Behind each joint motor of a robot arm, a circuit board sits on three M3 posts, 27 mm from the joint's axis and 120° apart. This part clamps the board there and steadies a turning cable sleeve. Measure from the board's outer face, away from the motor. The sleeve is 12 mm across with a 10 mm bore, ends at 12.4 mm, and turns at up to 30 rpm in a bush of 12 × 14 × 4 mm that lies from 8.4 to 12.4 mm. A magnet on the sleeve, 18 mm across, reaches to 7.6 mm and must turn freely. Leads come out of the bore and need tying down against a pull of a few newtons. The housing's bore is 67 mm or more, but in the three smallest joints the rim of a printed cap, 61 mm inside, reaches in to 13.4 mm. It is dry in there, and 600 are needed a year.

One part has to bridge board, bush and leads, so I print it in PA12 powder as a three-armed spider.

Three columns 6 mm across and 14.4 mm high stand on the board above its posts. Long M3 screws through their 3.4 mm holes clamp guide and board together. The columns reach 30 mm from the axis, and their last 1 mm stands inside the smallest caps' rim with 0.5 mm to spare. Columns 6.5 mm across would leave only 0.25 mm, which the scatter of two prints and the cap's play can use up. At 6 mm they still carry the 5.5 mm screw heads.

At their outer ends, arms 6 mm wide and 2 mm thick run in to a central ring. Its collar is 19 mm outside and 14 mm inside, and holds the bush. The ring's floor has a 12.6 mm hole: small enough to stop the bush, and wider than the sleeve's bore, so the leads pass without rubbing on an edge.

The collar starts at 8.4 mm, which leaves 0.8 mm to the magnet. Each arm has a slot of 3 × 2 mm for a cable tie, so a pull on the leads ends in the guide and not in the board's plugs.

The part in CadQuery (millimetres):

```python
"""Cable guide. Clamps the board on its posts and carries the sleeve's bush; the leads are tied to its arms.

Z is the joint's axis and points toward the motor. The board's outer face lies at z = -72.6; distances from it run toward -z.
"""

import cadquery as cq

board_z = -71
guide_z = -85
board_t = 1.6
post_r = 27
sleeve_d = 12
CLEAR = {2.5: 2.9, 3: 3.4, 4: 4.5, 5: 5.5, 6: 6.6, 8: 9}

bush_l = 4

low, top = board_z - board_t, guide_z
bottom = top - 2
bush_top = top + bush_l
seat_r = sleeve_d / 2 + 1
bore_r = sleeve_d / 2 + 0.3
edge = 0.3

# (radius, z) points of the plate and bush, with their lead-in chamfers
profile = [
    (bore_r + edge, bottom),
    (13 - edge, bottom),
    (13, bottom + edge),
    (13, top - edge),
    (13 - edge, top),
    (9.5, top),
    (9.5, bush_top - edge),
    (9.5 - edge, bush_top),
    (seat_r + edge, bush_top),
    (seat_r, bush_top - edge),
    (seat_r, top),
    (bore_r, top),
    (bore_r, bottom + edge),
]
body = cq.Workplane("XZ").polyline(profile).close().revolve(360, (0, 0, 0), (0, 1, 0))

base = cq.Workplane("XY", origin=(0, 0, bottom))
arms = base.polarArray((11 + post_r) / 2, 60, 360, 3).rect(post_r - 11, 6).extrude(top - bottom)
# clears the smallest caps' rim, 61 inside, by 0.5
posts = base.polarArray(post_r, 60, 360, 3).circle(6 / 2).extrude(low - bottom)
screw_holes = base.polarArray(post_r, 60, 360, 3).circle(CLEAR[3] / 2).extrude(low - bottom)
tie_slots = base.polarArray(post_r - 9.5, 60, 360, 3).rect(3, 2).extrude(top - bottom)

result = body.union(arms).union(posts).cut(screw_holes).cut(tie_slots)
```
